A conveyor's gearmotor hangs on the driven axle, and its torque arm must be kept from turning by the conveyor's side frame. Between the frame's outer face and the arm's 6 mm plate there is a gap of 51 mm, bridged at two points by M8 screws. These lie 58 mm below the axle and 30 mm to either side of it. Design the piece that fills the gap at each screw, so that it can be tightened hard. The motor's peak torque is 45 N m, the conveyor is wiped down wet, and 300 pieces are needed a year.

Each screw lies √(58² + 30²) = 65 mm from the axle, so 45 N m puts 45 / (2 x 0.0653) = 345 N across it. A bare M8 screw spanning 51 mm would bend; clamped through a stiff tube, the tube takes the bending.

A 16 mm tube with a 3.5 mm wall has a 9 mm bore, the normal clearance for M8. Taken as a plain cantilever, it sees 345 x 51 / 362 = 49 MPa, well within stainless 304, which also stands the wet cleaning.

The length is the gap itself, 51 mm. Both pieces must be sawn square and to the same stop, or the torque arm would be pulled askew. There is nothing else to machine.

The model, in build123d:

```python
"""Arm spacer."""

from build123d import *

def make_ring(outer, inner, height, z=0):
    with BuildPart(mode=Mode.PRIVATE) as ring:
        with BuildSketch(Plane.XY.offset(z)):
            Circle(outer / 2)
            Circle(inner / 2, mode=Mode.SUBTRACT)
        extrude(amount=height)
    return ring.part


INFEED_FAR = -1295
GEARBOX_Y = -1408
GEARBOX_W = 112
SPACER_TUBE = (16, 3.5)
ARM_SPACER = INFEED_FAR - GEARBOX_Y - GEARBOX_W / 2 - 6

d, wall = SPACER_TUBE

result = make_ring(d, d - 2 * wall, ARM_SPACER)
```
